The steered drive wheel of a pallet truck hangs from this part, which joins the steering gear above to a single upright leg beside the wheel. Heights are from the floor and the rest from the steering axis. The wheel is centred on the axis and its top is at 210 mm. The leg is 120 mm wide, lies 60 to 76 mm out, and is welded on from below. The gear's underside is at 232; it has a 55.9 mm spigot, 3 mm deep, and takes six M8 screws on a 112 mm circle.

Six leads, three of 6.5 mm, two of 4 and one of 3, come down the gear's 48 mm bore and must reach the leg's outer face without touching the tyre. A fixed cylinder stands 105.5 mm from the axis, whatever the steering angle. The wheel carries up to 8 kN. One part per truck, 300 a year.

Between tyre and gear there are 22 mm. A 15.9 mm plate of S355 fills them and leaves 6 mm over the tyre. It is plasma-cut, and its outline stays within 98 mm of the axis, so it passes the cylinder by 7 mm.

The leads get a channel milled into the top, 42 mm wide and 12 deep, from the middle out over the leg. The gear closes it from above, and a 4 mm floor keeps the leads off the tyre. At the edge a notch lets them down outside the leg.

The M8 threads start 30° off the channel's line, since one placed on that line would fall into it. A 56 mm seat centres the gear, and is milled in the same set-up as the threads.

The leg brings in 8,000 N x 68 mm = 544 N m. Beside the channel 102 mm of full thickness remain, which gives 544,000 / 4,290 = 127 MPa.

The part in build123d (millimetres):

```python
"""Yoke plate."""

from math import acos, cos, radians, sin, tan
from build123d import *

T16 = 15.88
LEG_OUT = -76
YOKE_Z, CHANNEL_Z, CHANNEL_W = 216, 220, 42
YOKE_R = 98
GEAR_Z = YOKE_Z + T16
X, Y, Z = Vector(1, 0, 0), Vector(0, 1, 0), Vector(0, 0, 1)
CUT, KEEP = Mode.SUBTRACT, Mode.INTERSECT


def at(x=0, y=0, z=0, axis=Z, across=None):
    """A place whose own z points along axis."""
    axis = Vector(axis)
    return Plane((x, y, z), across or (Y if abs(axis.X) > 0.99 * axis.length else X - axis * (axis.X / axis.length**2)), axis).location


def ring(count, diameter, start=0):
    return [(diameter / 2 * cos(radians(start + 360 * k / count)), diameter / 2 * sin(radians(start + 360 * k / count))) for k in range(count)]


def outline(corners):
    """A face from its corners (x, y) or (x, y, radius)."""
    points, ends = [Vector(*c[:2]) for c in corners], []
    for k, (corner, p) in enumerate(zip(corners, points)):
        a, b = (points[k - 1] - p).normalized(), (points[(k + 1) % len(points)] - p).normalized()
        r, half = corner[2] if len(corner) > 2 else 0, acos(max(-1, min(1, a.dot(b)))) / 2
        ends.append((p + a * (r / tan(half)), p + (a + b).normalized() * (r / sin(half) - r), p + b * (r / tan(half))) if r else (p, None, p))
    edges = []
    for (first, mid, last), following in zip(ends, ends[1:] + ends[:1]):
        if mid is not None:
            edges.append(Edge.make_three_point_arc(first, mid, last))
        if (following[0] - last).length > 1e-6:
            edges.append(Edge.make_line(last, following[0]))
    return Face(Wire(edges))


def oblong(x0, x1, y0, y1, r=0):
    return outline([(x0, y0, r), (x1, y0, r), (x1, y1, r), (x0, y1, r)])


def disc(d, x=0, y=0):
    return Face(Wire.make_circle(d / 2, Plane((x, y, 0))))


def pad(plane, face, start, end, mode=Mode.ADD):
    """Extrudes a sketch on a plane, from one height above it to another."""
    extrude(plane.offset(start) * face, amount=end - start, dir=plane.z_dir, mode=mode)


def holes(places, d, depth, over=0):
    """Holes that go in against the z of each place."""
    with Locations(*[p * Pos(Z=(over - depth) / 2) for p in places]):
        Cylinder(d / 2, depth + over, mode=CUT)


def flat(points, z):
    return [at(x, y, z) for x, y in points]


TOP = Plane.XY
GEAR_SCREWS = ring(6, 112, 30)


def yoke_blank():
    with BuildPart() as plate:
        pad(TOP, outline([(LEG_OUT - 5, -72), (72, -72, 35), (72, 72, 35), (LEG_OUT - 5, 72)]), YOKE_Z, GEAR_Z)
        pad(TOP, disc(2 * YOKE_R), YOKE_Z, GEAR_Z, KEEP)
        pad(TOP, oblong(LEG_OUT - 15, LEG_OUT + 7, -CHANNEL_W / 2, CHANNEL_W / 2, 3), YOKE_Z, GEAR_Z, CUT)
    return plate.part


with BuildPart() as plate:
    add(yoke_blank())
    pad(TOP, oblong(LEG_OUT - 7, 0, -CHANNEL_W / 2, CHANNEL_W / 2), CHANNEL_Z, GEAR_Z, CUT)  # the leads cross the tyre in this channel, and the gear closes it
    holes(flat([(0, 0)], GEAR_Z), 56, GEAR_Z - CHANNEL_Z)
    holes(flat(GEAR_SCREWS, GEAR_Z), 8, T16)

result = plate.part
```
